On top of an aluminium charge-air cooler core, 264 mm wide and 115 mm deep, a header must gather the cooled air at 1.5 bar and pass it to a 76 mm hose without leaking. From the core's top, front and outer side: the hose's axis is 60 mm up and 115 mm in, and its connection ends 295 mm back; a side plate is held by M8 screws in the outer side, 90 mm up, 23 and 102 mm back; a fan shroud by one M8 screw in the rear face, 23 mm up and 245 mm in. The header is joined to the core for good and shakes with a diesel engine; 300 a year.

A closed box with a round outlet and thick spots for threads suits a casting. At 300 a year a die wouldn't pay, so it's sand-cast round one core, in A356, which can be welded to the cooler.

Walls are 6 mm, and 5 at the thinnest on the milled outer side. With 0.15 MPa over a 102 mm span, that side sees about 0.5 x 0.15 x 102² / 5² = 31 MPa.

The mould parts at the outlet's axis, and the walls have 2 degrees of draft both ways from there. The rim, the outer side and the shroud's pad get stock and are milled, as they must fit the core and the sheet parts.

The M8 threads are 20 mm deep and blind, in bosses inside the box, so no air escapes past a screw. The outlet has a raised bead 6 mm from its end, which keeps the hose from blowing off. The front face has a flared notch.

The part in CadQuery (millimetres):

```python
"""Charge top tank, placed as in the cooling pack that it shares with a radiator.

x runs back from the core's front, y inward from -426.96 at the core's outer side, and z up, with the core's top at 400.
"""

import math
import cadquery as cq

PITCH = {3: 0.5, 4: 0.7, 5: 0.8, 6: 1, 8: 1.25, 10: 1.5, 12: 1.75, 14: 2, 16: 2}
TAP_DRILL = {4: 3.3, 5: 4.2, 6: 5, 8: 6.8, 10: 8.5, 12: 10.2}
DRAFT, STOCK, CAST_R, CORE_R, CORE_PRINT = 2, 3, 4, 2.5, 40  # castings and mouldings: degrees of draft, machining stock, fillets, edges and prints of cores
PACK_W = 860
PACK_H = 1020
CORE_H = 800
COOLER_D = 115
SIDE_T = 3.04
PACK_IN = PACK_W / 2 - SIDE_T
SPLIT_Y = -160  # radiator on the far side of it, charge cooler on the near side
CHARGE_Y = (-PACK_IN, SPLIT_Y - 3)
SIDE_BOLTS = [(x, 490) for x in (23, 102)]
SHROUD_TAB_Y, SHROUD_BOLT_Z = -182, 423
PIPE_D = 76.2
COLD = (-312, 460)
COLD_SPIGOT_END = 295
BEAD_D = 1.6
BEAD_IN = 6
CHARGE_WALL = 6
NOTCH_D = 45
CHARGE_THREAD_L = 20
CHARGE_BACK, CHARGE_PAD_Y, CHARGE_STOCK = COOLER_D - 1, SHROUD_TAB_Y - 13, STOCK + 2  # the cast back, and where the shroud's pad rises from it
CHARGE_NOTCH = (470, 30, 55)  # floor and half widths of the notch


def rect(u0, u1, v0, v1, radius=0):
    return [(u0, v0, radius), (u1, v0, radius), (u1, v1, radius), (u0, v1, radius)]


def outline(plane, corners):
    """A closed outline on a workplane; a third number rounds that corner."""
    points = [cq.Vector(c[0], c[1], 0) for c in corners]
    stations = []
    for k, (point, corner) in enumerate(zip(points, corners)):
        radius = sum(corner[2:])
        if radius:
            back = (points[k - 1] - point).normalized()
            ahead = (points[(k + 1) % len(points)] - point).normalized()
            half = back.getAngle(ahead) / 2
            reach, rise = radius / math.tan(half), radius / math.sin(half) - radius
            station = [point + back * reach, point + (back + ahead).normalized() * rise, point + ahead * reach]
        else:
            station = [point]
        stations.append([(p.x, p.y) for p in station])
    path = plane.moveTo(*stations[0][0])
    for k, station in enumerate(stations):
        if k:
            path = path.lineTo(*station[0])
        if len(station) == 3:
            path = path.threePointArc(station[1], station[2])
    return path.close()


def tapered(base, tip, corners):
    """A prism with a casting's draft: full size at the base, narrower toward the tip."""
    return outline(cq.Workplane("XY", origin=(0, 0, base)), corners).extrude(tip - base, taper=DRAFT)


def lean(height):
    return abs(height) * math.tan(math.radians(DRAFT))


def blind_taps(plane, size, length, spots):
    """Threads into a face; the tap drill runs on for three pitches."""
    threads = plane.pushPoints(spots).circle(size / 2).extrude(-length)
    drills = plane.pushPoints(spots).circle(TAP_DRILL[size] / 2).extrude(-length - 3 * PITCH[size])
    return threads.union(drills)


def ridges(part):
    """The sharp outside edges."""
    edges = []
    for edge in part.Edges():
        middle = edge.positionAt(0.5)
        normals = [face.normalAt(middle) for face in part.Faces() if any(edge.isSame(e) for e in face.Edges())]
        if len(normals) == 2:
            a, b = normals
            if a.getAngle(b) > math.radians(20) and not part.isInside(middle + (a - b).normalized() * 0.3):
                edges.append(edge)
    return edges


def charge_notch(grow=0):
    """What the notch in a tank's face takes away."""
    (floor, narrow, wide), middle, top = CHARGE_NOTCH, sum(CHARGE_Y) / 2, PACK_H / 2 + 20
    flare = (wide - narrow) / (PACK_H / 2 - floor)
    low, back = floor - grow, NOTCH_D + grow
    half_top, half_low = [narrow + flare * (z - floor) + grow * math.hypot(1, flare) for z in (top, low)]
    front = [(-half_top, top), (-half_low, low, 10 + grow), (half_low, low, 10 + grow), (half_top, top)]
    depth = (
        cq.Workplane("XZ", origin=(0, middle, 0))
        .polyline([(-10, low - 5), (back, low - 5), (back + lean(top - low + 5), top), (-10, top)])
        .close()
        .extrude(200, both=True)
    )
    return (
        outline(cq.Workplane("YZ", origin=(-10, middle, 0)), front)
        .extrude(COOLER_D + 10)
        .intersect(depth)
        .faces(">X")
        .edges("not >Z")
        .fillet(CAST_R + grow)
    )


def charge_tank_outside():
    """As cast: drafted both ways from the spigot's axis, with stock on the rim, the outer side and the shroud's pad."""
    (near, far), r = CHARGE_Y, PIPE_D / 2
    parting, rim, roof, bead = COLD[1], CORE_H / 2 - STOCK, PACK_H / 2, COLD_SPIGOT_END - BEAD_IN
    outer, crest = near - CHARGE_STOCK, COOLER_D + CHARGE_STOCK
    plan = [
        (0, outer, 8),
        (CHARGE_BACK, outer, 8),
        (CHARGE_BACK, CHARGE_PAD_Y, CAST_R),
        (crest, CHARGE_PAD_Y + crest - CHARGE_BACK, 8),
        (crest, far, 8),
        (0, far, 8),
    ]
    profile = [
        (COOLER_D - 4, 0),
        (COOLER_D - 4, r + 6),
        (COOLER_D + 3, r, 8),
        (bead - 3, r),
        (bead, r + BEAD_D, 3),
        (COLD_SPIGOT_END, r - 0.5),
        (COLD_SPIGOT_END, 0),
    ]
    spigot = outline(cq.Workplane("XY", origin=(0, *COLD)), profile).revolve(360, (0, 0, 0), (1, 0, 0))
    return (
        tapered(parting, roof, plan)  # draft
        .faces(">Z")
        .edges()
        .fillet(5)
        .union(tapered(parting, rim, plan))
        .cut(charge_notch())
        .union(spigot)
    )


def charge_tank_room():
    """The sand core's shape, with its prints past the rim and the spigot."""
    (near, far), wall = CHARGE_Y, CHARGE_WALL
    parting, rim, roof = COLD[1], CORE_H / 2 - STOCK - CORE_PRINT, PACK_H / 2 - wall
    plan = rect(wall, CHARGE_BACK - wall, near + wall - 1, far - wall, 8)
    (front, bolt_z), (rear, _) = SIDE_BOLTS
    start = COOLER_D - 2 * wall - 1
    bore = (
        cq.Workplane("YZ", origin=(start, *COLD))
        .circle(PIPE_D / 2 - wall)
        .extrude(COLD_SPIGOT_END + CORE_PRINT - start)
    )
    room = (
        tapered(parting, roof, plan)
        .faces(">Z")
        .edges()
        .fillet(CAST_R)
        .union(tapered(parting, rim, plan))
        .cut(charge_notch(wall))
        # bosses behind the threads
        .cut(tapered(roof + 1, bolt_z - 10, rect(-20, front + 11, near - 20, near + 30, 8)))
        .cut(tapered(roof + 1, bolt_z - 10, rect(rear - 11, COOLER_D + 20, near - 20, near + 30, 8)))
        .cut(tapered(rim, SHROUD_BOLT_Z + 10, rect(COOLER_D - 33, COOLER_D + 20, SHROUD_TAB_Y - 12, far + 20, 8)))
        .union(bore)
    )
    edges = [
        edge
        for edge in ridges(room.solids().val())
        if abs(edge.positionAt(0.5).z - rim) > 1 and edge.positionAt(0.5).x < COOLER_D
    ]
    return room.newObject(edges).fillet(CORE_R)


near, rim = CHARGE_Y[0], CORE_H / 2
milled = cq.Workplane("XY", origin=(-10, near, rim)).box(410, -near, PACK_H - rim, centered=False)
pad = cq.Workplane("XY", origin=(COOLER_D, CHARGE_PAD_Y - CAST_R, rim)).box(
    10, CAST_R - CHARGE_PAD_Y, PACK_H - rim, centered=False
)

tank = (
    charge_tank_outside()
    .cut(charge_tank_room())
    .intersect(milled)  # rim and outer side, milled
    .cut(pad)
    .cut(blind_taps(cq.Workplane("YZ", origin=(COOLER_D, 0, 0)), 8, CHARGE_THREAD_L, [(SHROUD_TAB_Y, SHROUD_BOLT_Z)]))
    .cut(blind_taps(cq.Workplane("XZ", origin=(0, near, 0)), 8, CHARGE_THREAD_L, SIDE_BOLTS))
)

result = tank
```
